Design the pivot on which the gun's trigger turns. It spans a handle channel with 1.5 mm walls, 22.3 mm over the outsides and 19.3 mm between them. The trigger is a channel as well, 16.1 mm wide with 1.5 mm cheeks, and can drift 0.4 mm to either side of centre. A spring coil with a 7.6 mm bore sits round the pivot between the cheeks and must stay free of it.

Finger pull and drive reaction add up to 950 N across the pivot, shared by the two cheeks. The trigger swings 47° thousands of times, outdoors, with a drop of oil at best. The pivot goes in from the near side, after painting, with trigger and spring already in the handle. It never needs to come out, and it must not pinch the walls together. Holes will follow your sizes. 300,000 a year.

Since it never comes out, a rivet is the shortest job: push it through and peen the end. It is cold headed from C10C and zinc plated.

The worst bending is with the trigger drifted to one side, when 475 N acts 3.5 mm from the middle of the wall. On a 5 mm shank that is 475 × 3.5/12.3 = 135 MPa; a 4 mm shank would see 265. The 5 mm shank also leaves the spring coil 1.3 mm clear all round.

The shank is 20.8 mm long and ends in a shoulder against the inside of the far wall. Only a 4 mm tail goes through that wall, to be peened to 6.5 mm outside. The peening force is taken by the shoulder, so the walls keep their distance and the trigger stays free. A low domed head, 9 mm across and 2 mm high, bears on the near wall.

The model, in OpenSCAD:

```openscad
// Pivot rivet.

$fn = 96;

HANDLE_W = 22.3;
HANDLE_T = 1.5;
PIVOT_HEAD_D = 9;
PIVOT_HEAD_H = 2;
PIVOT_D = 5;
PIVOT_TAIL_D = 4;
PIVOT_PEEN_D = 6.5;
PIVOT_PEEN_H = 1.4;
head_d = PIVOT_HEAD_D;
head_h = PIVOT_HEAD_H;
shoulder_d = PIVOT_D;
shoulder_l = HANDLE_W - HANDLE_T;
tail_d = PIVOT_TAIL_D;
grip = HANDLE_T;
peen_d = PIVOT_PEEN_D;
peen_h = PIVOT_PEEN_H;

rim = head_h / 3;
end = -shoulder_l - grip;
dome_steps = 24;

// Radius of the sphere whose cap has base diameter d and height h.
function dome_radius(d, h) = (pow(d / 2, 2) + h * h) / (2 * h);

// Half outline of that cap, from its apex down to its base at y = 0.
function dome_points(d, h) =
    let (r = dome_radius(d, h), sweep = asin(d / 2 / r))
    [for (i = [0 : dome_steps])
        let (a = sweep * i / dome_steps)
        [r * sin(a), h - r + r * cos(a)]];

module pivot_rivet() {
    head = dome_points(head_d, head_h - rim);
    peen = dome_points(peen_d, peen_h);

    rotate_extrude()
        polygon(concat(
            [for (p = head) [p[0], rim + p[1]]],
            [
                [head_d / 2, 0],
                [shoulder_d / 2, 0],
                [shoulder_d / 2, -shoulder_l],
                [tail_d / 2, -shoulder_l],
                [tail_d / 2, end]
            ],
            [for (i = [dome_steps : -1 : 0]) [peen[i][0], end - peen[i][1]]]
        ));
}

pivot_rivet();
```
